On top of an underwater robot, a 35 t shackle hangs in the lift eye right beside the umbilical's plug, and it flops over when the crane line goes slack. Design the guard that keeps it off the plug and also anchors the umbilical's pulling stocking, which pulls upward with 4 kN through two small shackles. Taking the lift eye's centre as datum, the eye's edge is at y = -110. The socket's centre is at y = -185, with a foot 88 mm wide and 68 deep, and it stands 85 high before the cable is plugged in. Everything stands on a round steel plate of 240 mm radius. The plug must stay reachable from outside. Sea water; four a year.

A U that is open to the outside shields the plug from the eye and leaves a hand's way in. I cut it from 8 mm S355 and bend it twice, which costs no tooling and leaves only the foot to weld.

Inside it is 120 mm wide, 16 clear on each side of the socket's foot. The web lies between y = -135 and -127, so 17 mm remain to the lift eye. The outer corners reach a radius of 237 mm and stay on the plate. At 170 mm it stands twice as high as the socket, which leaves 85 mm for the plug.

Each side has a 22 mm hole, 135 up, for a stocking shackle. Above the hole 24 mm of steel remain: 2,000 N / (2 × 24 × 8 mm²) = 5 MPa. The bends have an inside radius of 16 mm, twice the thickness. Tumbling takes the burrs off, but breaks the edges by only some tenths of a millimetre, which can still chafe a cable's jacket and thins the paint. Those that a cable may touch, along the top and down the open ends, are therefore ground to a radius of 2 mm before the guard is welded on. Paint holds on such edges too, and S355 needs it in sea water: the guard is painted together with its plate, after welding.

The model, in FreeCAD:

```python
"""Socket guard. It keeps the shackle off the umbilical's plug; the stocking that takes the umbilical's pull is shackled into its holes"""

import FreeCAD as App
import Part
from FreeCAD import Vector

INLET = (0, -185)
INLET_GUARD, INLET_GUARD_T, INLET_GUARD_R, INLET_GUARD_H, GRIP_HOLE = [(60, -228), (60, -135), (-60, -135), (-60, -228)], 8, 16, 170, 22
INLET_GUARD_EDGE_R = 2  # ground on the edges that a cable may touch
ALONG_X = Vector(1, 0, 0)


def rounded_block(x, front, back, radius):
    """A block from -x to x with its two upright edges at the back rounded."""
    block = Part.makeBox(2 * x, back - front, INLET_GUARD_H, Vector(-x, front, 0))
    corners = [e for e in block.Edges
               if abs(e.CenterOfMass.y - back) < 0.01 and abs(e.CenterOfMass.z - INLET_GUARD_H / 2) < 0.01
               and abs(abs(e.CenterOfMass.x) - x) < 0.01]
    return block.makeFillet(radius, corners)


half_width, front = INLET_GUARD[0]
back = INLET_GUARD[1][1]

outside = rounded_block(half_width + INLET_GUARD_T, front, back + INLET_GUARD_T, INLET_GUARD_R + INLET_GUARD_T)
inside = rounded_block(half_width, front - 10, back, INLET_GUARD_R)
guard = outside.cut(inside)

# along the top and down the open ends
top = [e for e in guard.Edges if e.CenterOfMass.z > INLET_GUARD_H - 0.01]
ends = [e for e in guard.Edges
        if e.CenterOfMass.y < front + 0.01 and abs(e.CenterOfMass.z - INLET_GUARD_H / 2) < 0.01]
guard = guard.makeFillet(INLET_GUARD_EDGE_R, top + ends)

reach = half_width + INLET_GUARD_T + 1
guard = guard.cut(Part.makeCylinder(GRIP_HOLE / 2, 2 * reach, Vector(-reach, INLET[1] - 5, INLET_GUARD_H - 35), ALONG_X))

result = guard
Part.show(result)
```
